This part joins a strut's hollow rod to a ball joint. The rod is 50 mm outside and has an M42x1.5 thread 24 mm deep in its end. The joint brings an M20x1.5 stud, 20 mm long, behind a shoulder 56 mm across with spanner flats of 50.

The strut pushes and pulls with up to 18.1 kN, many times a minute, and must keep its length once calibrated. Both threads have to run true to each other, or the joint stands crooked.

When the strut is shortest, the wiper round the rod stands 48 mm behind the joint's shoulder; this part must stay between them. A fitter needs to hold it while the joint is tightened. Dry chips and dust, no paint. 120 a year.

The part is a threaded plug with a head. The plug's M42x1.5 thread is 19 mm long and ends in a 3 mm relief groove, so the 56 mm head seats hard on the rod's end face. The head is 22 mm long, and so 26 mm is left to the wiper.

An M20x1.5 thread runs right through, 44 mm. The stud gets its full 20 mm, and a through thread is easier to cut than a blind one.

The weakest section is the relief groove, 39.6 mm outside and 20 mm inside. At 18.1 kN it sees 20 MPa, so plain C45 holds with much to spare under reversing load.

Both threads get threadlocker and are tightened to about 30 kN, so that the 18.1 kN never parts their faces and they can't work loose. At a friction of 0.14 that takes 200 N m on the M42, with the rod clamped, and then 130 N m on the M20, with this part held. It adds 33 MPa in the groove, which C45 bears easily.

Both threads are turned in one chucking, which keeps them in line. Two flats, 50 mm across and 12 mm long, are then milled at the front of the head. They match the joint's own, so two equal spanners do the job. Each must be less than 12 mm thick, as the flats lie side by side; a common 50 mm open spanner is thicker. The part is blackened against rust.

The model, in build123d:

```python
"""Rod end. z = 0 is the rod's end face, and z points toward the ball joint, whose shoulder seats at z = 22."""

import functools
import math
from build123d import *

RELIEF = 3
RELIEF_DEPTH = 1.2
ROD_D = 50
ROD_END_THREAD = 42
ROD_END_IN = 22
ROD_END_L = 22
BALL_THREAD = 20
ROD_END_D = 56
ROD_END_FLATS = 50
FLATS_L = 12


def counterclockwise(points):
    area = sum(a[0] * b[1] - b[0] * a[1] for a, b in zip(points, points[1:] + points[:1]))
    return points if area > 0 else points[::-1]


def chamfered(points):
    """Corners (r, z), or (r, z, chamfer), as plain points."""
    out = []
    for before, here, after in zip(points[-1:] + points[:-1], points, points[1:] + points[:1]):
        if len(here) == 2:
            out.append(here)
            continue
        for other in (before, after):
            share = here[2] / math.dist(here[:2], other[:2])
            out.append((here[0] + (other[0] - here[0]) * share, here[1] + (other[1] - here[1]) * share))
    return out


def half_section(points):
    """The sketch that is revolved about z."""
    with BuildSketch(Plane.XZ) as sketch:
        Polygon(*counterclockwise(chamfered(points)), align=None)
    return sketch.sketch


def relief(d, shoulder):
    """The groove between a thread and the shoulder above it."""
    return [(d / 2, shoulder - RELIEF), (d / 2 - RELIEF_DEPTH, shoulder - RELIEF), (d / 2 - RELIEF_DEPTH, shoulder)]


ROD_END = [(BALL_THREAD / 2, -ROD_END_IN), (ROD_END_THREAD / 2, -ROD_END_IN, 1.2), *relief(ROD_END_THREAD, 0), (ROD_END_D / 2, 0, 1),
           (ROD_END_D / 2, ROD_END_L, 1), (BALL_THREAD / 2, ROD_END_L)]


@functools.cache
def make_rod_end():
    with BuildPart() as end:
        revolve(half_section(ROD_END), Axis.Z)
        with Locations(*[Rot(0, 0, angle) * Pos(0, ROD_END_FLATS / 2, ROD_END_L) for angle in (0, 180)]):
            Box(ROD_D, ROD_D, FLATS_L, align=(Align.CENTER, Align.MIN, Align.MAX), mode=Mode.SUBTRACT)
    return end.part


result = make_rod_end()
```
